This cover closes a bench shaker from above and carries its controls. Datum: motor axis x = y = 0, bench z = 0, front −y.
- Lower case: y −147 to 88, 200 mm wide at the rear, each side closing in 0.8° toward the front; joint at z 126.5 behind y −56, sweeping down to z 69.5 at y −139 and about z 65 at the front wall. 3.5 mm tapping screws rise from faces at z 117 at (±83, −56), (±83, 44).
- A hot tube block, 112 × 76 mm, passes down through the deck and orbits on a 1.5 mm radius. Its skirt, 135 × 96 mm inside, ends at z 131.5. A gutter's brim orbits below at z 126. Spills must stay outside.
- Panel face: falls forward at 50° from y −96, z 127.5. From that line, across and up the slope: display 61 × 32 mm at (0, −27.5) under a 73 × 44 × 1 mm pane; 9.6 mm keys at x −48, −26.7, −5.4, 15.9, all at −60.5; 7 mm knob bush at (50.5, −55). A 0.5 mm film covers it; the circuit board lies 11 mm below.
- Ethanol wiping; 2,000 a year.

Deck, sloping panel and screw bosses in one piece call for an injection moulding; PC-ABS V0 suits a mains case. Deck and panel are 3 mm thick. The side walls draw downward on both faces, so they thin from 4 mm at the deck to about 2 mm at the foot of the panel.

The deck opening is about 118 × 82 mm, which leaves the orbiting block 1.5 mm at its closest. Round it stands a lip up to z 133.5, 2 mm higher than the skirt's edge, so a spill off the skirt lands outside the lip, in a tray sunk 2 mm into the deck. The tray's underside is at z 127, 1 mm above the gutter. A 1 mm chamfer inside the lip leads the block in.

The mould opens vertically, but the panel slopes at 50°. Its five board bosses and the display opening therefore have upright upper sides that draw freely. The round holes for keys and knob, and the bosses' pilot holes, are square to the panel and are drilled in a jig afterwards, which saves angled slides. Film and pane sit in recesses. Thin lips under the deck locate the shell inside the lower case. They don't seal the joint: it has a gap of 0.3 mm, and at the sides and rear the lower case's rim stands 0.2 mm proud of the shell. Left open, it would let a spill that overruns the tray, which holds about 30 mL, creep in toward the mains parts. A bead of neutral alkoxy silicone, which is safe on PC-ABS, is therefore laid on the rim all round before the shell is screwed down, and what squeezes out is smoothed to a slope over the proud edge. To open the case, the bead is cut with a thin blade; a new one is laid at closing.

CAD program (CadQuery, mm):

```python
"""Upper shell."""

from math import cos, radians, sin, tan

import cadquery as cq


def pairs(x, *ys):
    return [(i * x, y) for y in ys for i in (-1, 1)]


WIDTH, FRONT, REAR, FRONT_R, REAR_R = 200, -147, 88, 27, 22
DRAFT, TAPER = 1, 0.8
WALL = 3
SEAM_Z = 126.5
DECK_Z = 132
SEAM_GAP = 0.3  # filled all round with a bead of silicone at assembly
SEAM = [(-150, 62.5), (-139, 69.5), (-121, 78.5), (-106, 86), (-91, 94), (-78, 102.5), (-67, 112.5), (-56, SEAM_Z)]
NOSE_Z, NOSE_R, BROW_R, EDGE_R, CHIN_R = 60, 13, 22, 2.5, 5
TRAY, TRAY_Y, TRAY_R, TRAY_Z = (173, 159), -2, 20, 130
OPENING, OPENING_R, LIP_Z, LIP_LEAD = (118, 82), 9, 133.5, 1  # it leads the block to within reach of the pins that locate it on its seat
TOWERS, TOWER_Z = pairs(83, -56, 44), 117
SLOPE, BROW = 50, (0, -96, 127.5)
OVERLAY_TOP, OVERLAY_FOOT, OVERLAY_L, OVERLAY_R, FILM = 148, 142, 72, 3, 0.5
SCREEN, SCREEN_AT = (61, 32), (0, -27.5)
KEYS = [(-48 + 21.3 * i, -60.5) for i in range(4)]
KEY_D = 9.5
KNOB_AT = (50.5, -55)
KEY_HOLE = KEY_D + 0.6
KNOB_HOLE = 7.6
PANE, PANE_R, PANE_T = (73, 44), 2, 1
PANEL_BOARD_Z = -11
PANEL_SCREWS, PILOT_D, PILOT_L = [*pairs(62, -18), (-62, -65), (-16, -65), (35, -65)], 2.4, 8.5
PANEL = cq.Plane(origin=BROW, xDir=(1, 0, 0), normal=(0, -sin(radians(SLOPE)), cos(radians(SLOPE))))


def rounded(size, r):
    return cq.Sketch().rect(*size).vertices().fillet(r)


def slab(size, r, z0, z1, draft, at=(0, 0)):
    """A rounded rectangle from z0 to z1, which narrows by the draft."""
    return cq.Workplane("XY", origin=(*at, z0)).placeSketch(rounded(size, r)).extrude(z1 - z0, taper=draft)


def pegs(places, d, z0, z1, draft=0, on="XY"):
    """Round pegs from z0 to z1, which narrow by the draft."""
    return cq.Workplane(on).workplane(offset=z0).pushPoints(places).circle(d / 2).extrude(z1 - z0, taper=draft)


def drills(places, d, z0, z1, on, point=140):
    """Blind holes that end in the drill's point."""
    tip = z1 + d / 2 / tan(radians(point / 2))
    drill = (
        cq.Workplane("XZ")
        .polyline([(0, z0), (d / 2, z0), (d / 2, z1), (0, tip)])
        .close()
        .revolve(360, (0, 0, 0), (0, 1, 0))
        .val()
    )
    return cq.Workplane(on).pushPoints(places).eachpoint(lambda loc: drill.moved(loc), True)


def grown(size, by):
    return size[0] + 2 * by, size[1] + 2 * by


def half_width(y):
    return WIDTH / 2 - (REAR - y) * tan(radians(TAPER))


def plan(z, inset=0, front=None, front_r=FRONT_R):
    """The case's outline at a height: it narrows toward the front and toward the bench."""
    inset += (SEAM_Z - z) * tan(radians(DRAFT))
    y0, y1 = FRONT + inset if front is None else front, REAR - inset
    x0, x1 = half_width(y0) - inset, half_width(y1) - inset
    return (
        cq.Sketch()
        .polygon([(-x0, y0), (x0, y0), (x1, y1), (-x1, y1), (-x0, y0)])
        .vertices("<Y")
        .fillet(front_r - inset * (front is None))
        .reset()
        .vertices(">Y")
        .fillet(REAR_R - inset)
        .reset()
        .moved(cq.Location((0, 0, z)))
    )


def panel_y(z, depth=0):
    return BROW[1] + (z - BROW[2]) / tan(radians(SLOPE)) + depth / sin(radians(SLOPE))


def case(z0, z1, inset0=0, inset1=0):
    return cq.Workplane("XY").placeSketch(plan(z0, inset0), plan(z1, inset1)).loft(ruled=True)


def hood(top, depth=0, inset0=0.2, inset1=0.2):
    """Deck and sloping panel, with the blends that run down its sides."""
    ends = (NOSE_Z, inset0, NOSE_R), (top, inset1, BROW_R)
    sections = [plan(z, inset, panel_y(z, depth), r - depth) for z, inset, r in ends]
    return cq.Workplane("XY").placeSketch(*sections).loft(ruled=True)


def under_seam(lift=0):
    return (
        cq.Workplane("YZ", origin=(-WIDTH, 0, 0))
        .moveTo(*SEAM[0])
        .spline(SEAM[1:], includeCurrent=True)
        .lineTo(200, SEAM_Z)
        .lineTo(200, -60)
        .lineTo(-250, -60)
        .lineTo(-250, SEAM[0][1])
        .close()
        .extrude(2 * WIDTH)
        .translate((0, 0, lift))
    )


def upper_room():
    """The inside of the upper shell, which opens downward."""
    return (
        hood(DECK_Z - WALL, WALL, 2.2, 4.2)
        .intersect(case(NOSE_Z - 5, DECK_Z, 1.7, 3.9))
        .cut(slab(grown(TRAY, 1), TRAY_R + 1, DECK_Z - WALL, TRAY_Z - WALL, 45, (0, TRAY_Y)))
    )


def overlay_outline(margin=0):
    top, foot, y = OVERLAY_TOP / 2 + margin, OVERLAY_FOOT / 2 + margin, -OVERLAY_L - margin
    points = [(-top, margin, 0), (-foot, y, 0), (foot, y, 0), (top, margin, 0)]
    outline = cq.Face.makeFromWires(cq.Wire.makePolygon(points, close=True))
    return outline.fillet2D(OVERLAY_R + margin, outline.Vertices())


def panel_wedge(size, r, at, z0, z1):
    """A boss or window on the panel, whose upper side stands upright so that it leaves the mould."""
    reach, draft = (z1 - z0) * tan(radians(SLOPE + DRAFT)), (z1 - z0) * tan(radians(2 * DRAFT))
    sections = [
        rounded(grown((size[0], size[1] + more), wider), r + wider).moved(cq.Location((at[0], at[1] + more / 2, z)))
        for z, more, wider in ((z0, 0, 0), (z1, reach, draft))
    ]
    return cq.Workplane(PANEL).placeSketch(*sections).loft()


def upper_moulding():
    shell = hood(DECK_Z).faces(">Z").edges().fillet(EDGE_R)
    shell = shell.intersect(case(NOSE_Z - 5, DECK_Z + 5))
    shell = shell.edges().filter(lambda e: NOSE_Z + 1 < e.BoundingBox().zmin < BROW[2] - 30).fillet(CHIN_R)
    shell = shell.cut(under_seam(SEAM_GAP)).cut(upper_room())
    shell = (
        shell.cut(slab(TRAY, TRAY_R, DECK_Z, TRAY_Z, 45, (0, TRAY_Y)))
        .union(slab(grown(OPENING, WALL), OPENING_R + WALL, TRAY_Z, LIP_Z, DRAFT))
        .cut(slab(grown(OPENING, 0.1), OPENING_R, TRAY_Z - WALL, LIP_Z, DRAFT))
    )
    shell = shell.newObject(shell.faces(">Z").val().innerWires()[0].Edges()).chamfer(LIP_LEAD)

    ceiling, inset = DECK_Z - WALL, WALL + 1.2
    for y in -30, 30:  # locating lips
        for place in pairs(half_width(y - 12) - inset, y):
            shell = shell.union(slab((1.8, 24), 0.5, ceiling, SEAM_Z - 3, DRAFT, place))
    shell = shell.union(slab((140, 1.8), 0.5, ceiling, SEAM_Z - 3, DRAFT, (0, REAR - inset)))
    shell = shell.union(slab((120, 1.8), 0.5, 70, 64, DRAFT, (0, FRONT + WALL + 2.3)))
    shell = shell.union(pegs(TOWERS, 8.4, ceiling, TOWER_Z, DRAFT))
    shell = shell.cut(pegs(TOWERS, 2.9, TOWER_Z, ceiling - 1, 0.5))

    film = overlay_outline(0.8).moved(cq.Location(PANEL) * cq.Location((0, 0, -FILM)))
    shell = shell.cut(cq.Workplane(obj=cq.Solid.extrudeLinear(film, cq.Vector(0, 0.03, 1).normalized() * 2)))
    for x, y in PANEL_SCREWS:  # bosses, cored from under the overlay
        shell = shell.union(panel_wedge((5.8, 5.8), 2.5, (x, y), PANEL_BOARD_Z, -WALL + 0.5))
        shell = shell.cut(panel_wedge((2.4, 1.4), 0.5, (x, y + 3.3), -8, 0))
    shell = shell.cut(panel_wedge(grown(SCREEN, 2), 1, SCREEN_AT, -WALL - 0.1, 0))
    return shell.cut(panel_wedge(grown(PANE, 0.2), PANE_R, SCREEN_AT, -FILM - PANE_T, 0))


result = (
    upper_moulding()
    .cut(drills(PANEL_SCREWS, PILOT_D, PANEL_BOARD_Z, PANEL_BOARD_Z + PILOT_L, PANEL, 118))
    .cut(pegs(KEYS, KEY_HOLE, -WALL - 0.5, 0, on=PANEL))
    .cut(pegs([KNOB_AT], KNOB_HOLE, -WALL - 0.5, 0, on=PANEL))
)
```
